We need the lower lid of a small servo, 7,000 a year. It protects the control board and takes the pull of the case screws. Measure from the centre of its outer bottom face, z up, x lengthwise.

The housing above is 40 × 20 mm, and its joint face presses a gasket onto the lid at z 4.2. A locating lip, 38.36 × 18.36 mm with corners cut at |x|+|y| = 22.37, comes down to z 2.6. The board, 36.4 × 16.4 mm with corners cut at |x|+|y| = 21.12, has its underside at z 2.6 too. It may be touched on its bare rim only, and its solder pins hang down to z 1.8. A PET film 0.2 mm thick is glued to the lid's inner floor, to insulate it from them.

Four M2 pan-head screws at (±17.5, ±7.5) come from below, with heads Ø4 × 1.6 mm and about 375 N each. They may stand out by 0.5 mm at most. The servo passes through a 41 × 20.5 mm frame opening, in dust and oily exhaust.

Two depths settle the inside. A rebate 1.6 mm deep has its floor at z 2.6, where the lip bottoms and the board's rim lies. Inside it a tray of 35.6 × 15.6 mm goes down to a 0.9 mm floor, which leaves 0.9 mm under the solder pins, 0.7 mm of it free above the film. The board overlaps the tray's edge by 0.4 mm on each side.

The rebate's corners are cut off inside the screws, so each screw clamps a solid column 3.0 mm high and not the thin floor. Corner reliefs 1.2 mm deep take the heads, which then stand out 0.4 mm. Their 2.5 mm inner radius runs round the head with 0.5 mm to spare.

The lid is milled from 6061-T6 in two clampings, outside first. All inner corners are round for the cutter, and the alloy takes a clear anodising against the weather.

The part in build123d (millimetres):

```python
"""Bottom cover. Origin in the middle of its bottom face."""

import math
from build123d import *

CASE_L, CASE_W, CASE_R = 40, 20, 1
COVER_H = 4.2
EDGE = 0.3
SCREW_X = 17.5
SCREW_Y = 7.5
SCREW_HOLE_D = 2.2
RIM = 0.8
COVER_REBATE_DEPTH = 1.6
REBATE_CUT, REBATE_R = 22.4, 3.1  # corners are cut off at x + y = REBATE_CUT, inside the screws
RELIEF, RELIEF_H, RELIEF_R, RELIEF_BLEND = 5, 1.2, 2.5, 0.7
FLOOR_T, TRAY_W, TRAY_END, TRAY_CUT, TRAY_R = 0.9, 15.6, 17.8, 20.2, 3.1
SCREWS = [(i * SCREW_X, j * SCREW_Y) for i, j in ((-1, -1), (1, -1), (1, 1), (-1, 1))]


def level(z):
    return Plane.XY.offset(z)


def octagon(end, width, cut, radius, inset=0.0):
    """A rectangle whose corners are cut off at x + y = cut and rounded."""
    x, y, cut = end - inset, width / 2 - inset, cut - inset * math.sqrt(2)
    half = [(x, x - cut), (x, cut - x), (cut - y, y), (y - cut, y)]
    with BuildSketch() as outline:
        Polygon(*half, *[(-u, -v) for u, v in half], align=None)
        fillet(outline.vertices(), radius - inset)
    return outline.sketch


def case_outline(length=CASE_L):
    with BuildSketch() as outline:
        RectangleRounded(length, CASE_W, CASE_R)
    return outline.sketch


def rebate_outline(inset=0.0):
    return octagon(CASE_L / 2 - RIM, CASE_W - 2 * RIM, REBATE_CUT, REBATE_R, inset)


def tray_outline(inset=0.0):
    return octagon(TRAY_END, TRAY_W, TRAY_CUT, TRAY_R, inset)


def sole_outline():
    """The cover's bottom face, with a relief for a screw head at each corner."""
    with BuildSketch() as outline:
        Rectangle(CASE_L, CASE_W - 2 * RELIEF)
        Rectangle(CASE_L - 2 * RELIEF, CASE_W)
        inner = [v for v in outline.vertices() if abs(v.X) < CASE_L / 2 - 1 and abs(v.Y) < CASE_W / 2 - 1]
        fillet(inner, RELIEF_R)
        fillet([v for v in outline.vertices() if abs(v.X) > CASE_L / 2 - 0.01 or abs(v.Y) > CASE_W / 2 - 0.01], RELIEF_BLEND)
    return outline.sketch


sole, body, rebate, tray = sole_outline(), case_outline(), rebate_outline(), tray_outline()
with BuildPart() as cover:
    extrude(sole, RELIEF_H)
    chamfer(cover.faces().sort_by(Axis.Z)[0].edges(), EDGE)
    with BuildSketch(level(RELIEF_H)):
        add(body)
    extrude(amount=COVER_H - RELIEF_H)
    with BuildSketch(level(COVER_H)):
        add(rebate)
    extrude(amount=-COVER_REBATE_DEPTH, mode=Mode.SUBTRACT)
    with BuildSketch(level(FLOOR_T)):
        add(tray)
    extrude(amount=COVER_H, mode=Mode.SUBTRACT)
    with Locations(*SCREWS):
        Hole(SCREW_HOLE_D / 2)

result = cover.part
```
